To suit panes of different height, two cross-members slide along the main bar of a lifter's gripping frame, each on one of these parts. The main bar is a 50 mm square tube with a row of holes 50 mm apart in each of its two rear corners. The cross-member is a 40 mm square tube, welded to the front. At one rear corner, in the middle of the length, a 16 mm threaded boss takes the hand screw whose tip stands in one of the holes. The operator should see when a hole lies under the screw. Half a pane, 1.7 kN, hangs 148 mm in front of the main bar's axis. The frame is used in rain; 240 a year.

A 60 × 4 mm square tube leaves 1 mm on each side of the 50 mm bar, enough to slide with paint chips and grit about. Tightening the corner screw draws two inner faces against the bar and takes that play out. Welded tube has a seam inside that can stand 1 mm high or more, so it is ground flush over the whole length, or it would take up half the play or more, and grit could jam the sleeve.

The length is 100 mm, two hole pitches. When the screw stands over a hole, both ends of the sleeve cut a hole in half, and the operator sees that at once; at the first and last hole of the row, only one end does. The length also steadies the cross-member. With the main bar upright, 1.7 kN × 148 mm bends it with 250 N·m, taken at its axis; the weight hangs on the screw's tip, 21 mm behind the axis, which makes it 290 N·m. The tight screw holds the sleeve's rear face 2 mm off the bar, so the upper end has nothing to bear on: the lower end and the screw, 50 mm apart, carry the moment as a pair of forces of about 5.8 kN. As the screw stands at 45°, it pushes on its boss with 8.2 kN, which is 54 N/mm² in a 3 mm weld all round. The part is sawn from S355 tube, and one corner is drilled 16 mm for the welded boss. It is zinc-plated after welding, because paint would scrape off the sliding faces.

CAD program (FreeCAD, mm):

```python
"""Bar sleeve."""

import FreeCAD as App
import Part
from FreeCAD import Vector

BAR_SLEEVE = (60, 4, 100)
BOSS_D = 16


def rounded_bar(wide, high, long, r):
    bar = Part.makeBox(wide, high, long, Vector(-wide / 2, -high / 2, -long / 2))
    corners = [e for e in bar.Edges if abs(e.CenterOfMass.z) < 1e-6]
    return bar.makeFillet(r, corners)


def box_tube(wide, high, wall, long, r=None):
    r = r or 2 * wall
    outer = rounded_bar(wide, high, long, r)
    inner = rounded_bar(wide - 2 * wall, high - 2 * wall, long, r - wall)
    return outer.cut(inner)


def rod(d, a, b):
    way = b - a
    return Part.makeCylinder(d / 2, way.Length, a, way)


def clamp_sleeve(side, wall, long):
    """The clamp screw's boss sits in one corner."""
    tube = box_tube(side, side, wall, long)
    return tube.cut(rod(BOSS_D, Vector(0, 0, 0), Vector(-side, -side, 0)))


result = clamp_sleeve(*BAR_SLEEVE)
Part.show(result)
```
